A light conveyor stands on two trestles, each with two upright legs. Design the horizontal member that ties a pair of legs together; each trestle has two, one above the other, which makes 1,600 a year.

The legs are 30 mm square aluminium profile with 8 mm T-slots, and their inner faces are 140 mm apart. The joints are bought corner brackets, 28 mm wide with 30 mm arms, whose M6 screws pull on nuts in 8 mm T-slots. At each end one bracket sits above the member and one below. Its height on the legs is set during assembly, by sliding.

Conveyor and carton weigh about 130 N, and the legs carry that. The member only keeps them parallel and square, in a dry hall.

The brackets decide the section. They need an 8 mm T-slot on the upper and the lower face, at any place along the length, so I use 30 × 30 mm slotted profile in 6063-T6. It is as wide as the legs, so the trestle's faces are flush, and the 28 mm brackets lie fully on it.

Each rail is sawn to 140 mm, the distance between the legs. The cut has to be square, because the sawn ends bear on the legs and line them up while the brackets are tightened. There is nothing to drill or tap: the slots take the nuts anywhere, and the rail can slide up or down with its brackets slack.

With 130 N on the legs, strength isn't in question. The anodised surface of the bar serves as finish.

The model, in CadQuery:

```python
"""Cross rail, drawn standing on one sawn end at z = 0: its length, horizontal in the trestle, runs along z."""

import cadquery as cq

SIDES = (-1, 1)

PROFILE = 30
POST_X = 85

SLOT_SIDE = [(15, 4.1), (12.8, 4.1), (12.8, 6.2), (8.5, 6.2), (6, 3.5)]  # half of an 8 mm T-slot
PROFILE_PORTS = [(0, 0, 6.8), *[(x * 10.5, y * 10.5, 4.2) for x in SIDES for y in SIDES]]


def profile_corners(side=SLOT_SIDE):
    half = PROFILE / 2
    quarter = [(half, 1 - half), *[(x, -y) for x, y in side], *side[::-1], (half, half - 1)]
    return [(x * c - y * s, x * s + y * c) for c, s in ((1, 0), (0, 1), (-1, 0), (0, -1)) for x, y in quarter]


length = 2 * POST_X - PROFILE

bar = cq.Workplane("XY").polyline(profile_corners()).close()
for x, y, d in PROFILE_PORTS:
    bar = bar.moveTo(x, y).circle(d / 2)

result = bar.extrude(length)
```
